A humanoid robot is shown standing on a round steel plate, 610 mm across and 6 mm thick. The plate needs a base that lifts it off the floor and keeps it flat.

- Datum: the plate's centre.
- The robot weighs 94 kg and may stand on one foot. Its feet cover the areas from 94 to 231 mm left and right of the centre, from 116 mm ahead to 160 mm behind.
- The base must not show past the plate's edge.
- Plate and base together are at most 35 mm high, so that people don't stumble over a tall step.
- Indoors, on level floors; two people carry the stand.
- 30 a year.

Under a steel plate the base only has to fill the height and spread the load, so wood will do. A welded steel ring would leave the plate unsupported under the feet. I rout a disc from 22 mm plywood and paint it, which makes the stand 28 mm high.

Its diameter is 602 mm. The plate overhangs it by 4 mm all round, which hides the wooden edge in shadow and allows for some error when the two are glued.

The middle has a 160 mm hole. Its edge is 80 mm from the centre, and the feet begin at 94, so both of them stand over solid wood. Even with all 922 N on one sole, the pressure on the wood is far below what plywood bears.

The part in build123d (millimetres):

```python
"""Plinth."""

from build123d import *

PLATE_T = 6
PLATE_TOP = 28
PLINTH_D, PLINTH_HOLE = 602, 160
CUT, CENTRE = Mode.SUBTRACT, [(0, 0)]


def prism(sketch, z0, z1, on=Plane.XY, mode=Mode.ADD):
    return extrude(on.offset(z0) * sketch, z1 - z0, dir=on.z_dir, mode=mode)


def disc(d, z0, z1, on=Plane.XY, at=CENTRE, mode=Mode.ADD):
    with BuildSketch() as sketch:
        with Locations(*at):
            Circle(d / 2)
    return prism(sketch.sketch, z0, z1, on, mode)


def bore(d, z0, z1, on=Plane.XY, at=CENTRE):
    disc(d, z0, z1, on, at, CUT)


with BuildPart() as plinth:
    disc(PLINTH_D, 0, PLATE_TOP - PLATE_T)
    bore(PLINTH_HOLE, 0, PLATE_TOP)

result = plinth.part
```
